- Houses the two-stage drive of a robot vacuum's brush roller, at the end of the roller's frame.
- Datum: roller axis on the frame's end face; forward, up, outward.
- Roller gear: tip radius 11.7, on a 12 × 21 × 5 bearing; the frame has a 25.6 mm notch for it, open inward. The roller itself begins 5.5 inward.
- Idler: 13.9 forward, 9.4 up, tip radius 18.7, on a 2 mm pin.
- Motor: inward side, 33.1 forward, 22.3 up; 27.7 across, boss 10, M2.5 threads 8 to each side, square to the line of gears.
- Gears need 9 mm of depth.
- Frame bosses for 2.2 mm screws: 9.5 behind and 23 up; 36 forward, level.
- A wheel housing stands 13.7 outward; a cover plate up to 2.4 thick must fit too.
- 1,150 rpm, 0.15 N m peak; dust and hair.
- 60,000 a year.

Width is the tight direction: 13.7 mm for case, gears and cover. The case takes 10.8 mm, of which 1.8 is floor and 9 is room for the gears. The bearing would not fit beside them, so it sits in a 25 mm boss that reaches inward into the frame's notch.

The outline wraps the three axes closely, with a 1.6 mm wall and almost 1 mm round the tips of roller gear and idler; at the motor it is 28 mm across, to cover the motor's face. It is moulded in ABS and opens outward, so bearing seat, idler hole and motor holes all come from the same two mould halves and keep their distances. Peak tooth load is about 13 N (0.15 N m / 11.2 mm), light for these walls.

The bearing is pressed against a lip, into a seat that the draft narrows from 21.05 mm at its mouth to 20.91 mm at the lip, so that it grips over the inner 3 mm. Two ears let long screws pass through cover and case into the frame, so one pair holds both.

The model, in CadQuery:

```python
"""Roller gear case.

Drawn in the robot's frame: x to its right, y forward, z up from the floor.
The brief's datum lies at x -67, y 5, z 19; outward is -x.
"""

import math
import cadquery as cq

DRAFT, STEEP, SEAT_DRAFT = 0.7, 1.2, 0.8  # usual; on short round walls; in bores that grip
SMALL_CLEAR = 2.5


def polar(centre, radius, angle):
    return centre[0] + radius * math.cos(math.radians(angle)), centre[1] + radius * math.sin(math.radians(angle))


ROLLER = (5, 19)
ROLLER_STAGES, ROLLER_TRAIN_ANGLE = [(0.8, 14, 28), (0.7, 14, 52)], 34
IDLER, ROLLER_MOTOR = [polar(ROLLER, sum(m * (a + b) / 2 for m, a, b in ROLLER_STAGES[:k]), ROLLER_TRAIN_ANGLE) for k in (1, 2)]
HOOD_X0 = -67
DRIVE_X0 = HOOD_X0
DRIVE_FLOOR = -68.8
DRIVE_X1 = -77.8
DRIVE_CIRCLES = [(ROLLER, 14.2), (IDLER, 21.2), (ROLLER_MOTOR, 14)]
DRIVE_SCREWS = [(-4.5, 42), (41, 19)]


def plane_at(x):
    """A workplane across the case, with (y, z) as its coordinates."""
    return cq.Workplane("YZ", origin=(x, 0, 0))


def hull(x, circles, inset=0):
    """The outline of a band laid round a row of circles."""
    loop = [(c, r - inset) for c, r in (*circles, *circles[-2:0:-1])]
    normals = []
    for (a, ra), (b, rb) in zip(loop, loop[1:] + loop[:1]):
        normals.append(math.degrees(math.atan2(b[1] - a[1], b[0] - a[0]) - math.acos((ra - rb) / math.dist(a, b))))
    outline = plane_at(x).moveTo(*polar(*loop[0], normals[-1]))
    for k, (centre, r) in enumerate(loop):
        start, sweep = normals[k - 1], (normals[k] - normals[k - 1]) % 360
        if k:
            outline = outline.lineTo(*polar(centre, r, start))
        outline = outline.threePointArc(polar(centre, r, start + sweep / 2), polar(centre, r, start + sweep))
    return outline.close()


def motor_screws(centre, half, turn):
    return [polar(centre, half, turn + a) for a in (90, 270)]


case = hull(DRIVE_X1, DRIVE_CIRCLES).extrude(DRIVE_X0 - DRIVE_X1, taper=DRAFT)
for screw, turn in zip(DRIVE_SCREWS, (-35, 155)):
    ear = hull(DRIVE_X1, [(polar(screw, 5, turn), 3.4), (screw, 2.8)])
    case = case.union(ear.extrude(DRIVE_X0 - DRIVE_X1, taper=DRAFT))

case = case.union(plane_at(DRIVE_X0).center(*ROLLER).circle(25 / 2).extrude(DRIVE_FLOOR + 6.2 - DRIVE_X0, taper=STEEP))
case = case.cut(hull(DRIVE_X1, DRIVE_CIRCLES, 1.6).extrude(DRIVE_FLOOR - DRIVE_X1, taper=DRAFT))
case = case.cut(plane_at(DRIVE_FLOOR).center(*ROLLER).circle(21.05 / 2).extrude(5, taper=SEAT_DRAFT))  # seat of the 6801 bearing
case = case.cut(plane_at(DRIVE_FLOOR + 5).center(*ROLLER).circle(18 / 2).extrude(2, taper=2))

# Straight holes.
for centres, d in [
    ([IDLER], 1.97),
    ([ROLLER_MOTOR], 10.1),
    (motor_screws(ROLLER_MOTOR, 8, ROLLER_TRAIN_ANGLE), 2.8),
]:
    case = case.cut(plane_at(DRIVE_FLOOR).pushPoints(centres).circle(d / 2).extrude(DRIVE_X0 - DRIVE_FLOOR))

for screw in DRIVE_SCREWS:
    case = case.cut(
        plane_at(DRIVE_X1).center(*screw).circle((SMALL_CLEAR + 0.25) / 2).extrude(DRIVE_X0 - DRIVE_X1, taper=DRAFT)
    )

result = case
```
